Six pistons in a row, at 9 mm pitch, rest loosely in a pipette's plastic pushbar, and this part must hold them down without play while they remain able to shift 0.1 mm sideways. Their heads are 3 mm across and end in 0.9 mm flats that stand 0.15 mm above the bar's top face; on the row's centre line, pilot holes for 2.2 mm tapping screws with 4.2 mm heads lie midway between the two middle pistons and 18 mm to either side. When the bar goes down, a seal can push a piston up with 0.25 N, and any lift is an error in the dose. The bar's top is 9.6 mm wide, ethanol vapour is present, and 16,000 a year are needed, two to an instrument.

A separate finger for each piston lets every head be pressed, even if their heights differ slightly. The part is a comb of 0.15 mm strip: six fingers 2.4 mm wide and three screw pads 4.6 mm wide, joined by a 1.8 mm spine along one edge of the bar. Every finger has a pad 1 mm beside it, so the spine is held down close to where it is loaded.

Each finger is lifted 0.15 mm by the near edge of a flat, 3 − 0.45 = 2.55 mm from the spine. Taken as rigidly held, it presses with 3 × 190,000 × 0.000675 / 2.55³ × 0.15 = 3.5 N, well over the 0.25 N. The stress at its root is 3.5 × 2.55 / 0.009 = 1,000 MPa, which 301 rolled to a tensile strength of 1,500 MPa can bear. The spine gives as well, so both are lower in fact, and force, stress and sideways freedom are to be tested.

Even if the spine's give took four fifths of the lift, 0.7 N would be left against the seal's 0.25 N. Strip of 0.3 mm would be too stiff: a finger rigidly held would press with 3.5 × 2³ = 28 N, and the stress at its root would be 1,000 × 2 = 2,000 MPa, too much even for hard-rolled 301.

Stamping pierces and blanks the flat comb in one stroke. The slots are over six thicknesses wide, and the corners have 0.4 mm radii.

CAD program (CadQuery, mm):

```python
"""Piston clip."""

import cadquery as cq

CHANNELS, PITCH = 12, 9
SCREW_HOLE = 2.4
PISTON_HEAD_D = 3
CLIP_T = 0.15
CLIP_W = 9.6
CLIP_SPINE = 1.8
CLIP_CORNER = 0.4
FINGER_W = 2.4
PAD_W = 4.6
CLIP_SCREWS = (-2 * PITCH, 0, 2 * PITCH)
CHANNEL_X = [(i - (CHANNELS - 1) / 2) * PITCH for i in range(CHANNELS)]


def clip_outline():
    """A comb: a finger for each of six pistons, and a pad for each screw."""
    back, root = CLIP_W / 2, CLIP_W / 2 - CLIP_SPINE
    teeth = sorted([(x, FINGER_W, -PISTON_HEAD_D / 2) for x in CHANNEL_X[3:9]] + [(x, PAD_W, -PAD_W / 2 - 0.5) for x in CLIP_SCREWS])
    front = [point for x, w, y in teeth for point in ((x - w / 2, root), (x - w / 2, y), (x + w / 2, y), (x + w / 2, root))]
    return front[1:-1] + [(front[-1][0], back), (front[0][0], back)]


result = (
    cq.Workplane("XY")
    .polyline(clip_outline())
    .close()
    .extrude(CLIP_T)
    .edges("|Z")
    .fillet(CLIP_CORNER)
    .faces(">Z")
    .workplane(origin=(0, 0, 0))
    .pushPoints([(x, 0) for x in CLIP_SCREWS])
    .hole(SCREW_HOLE)
)
```
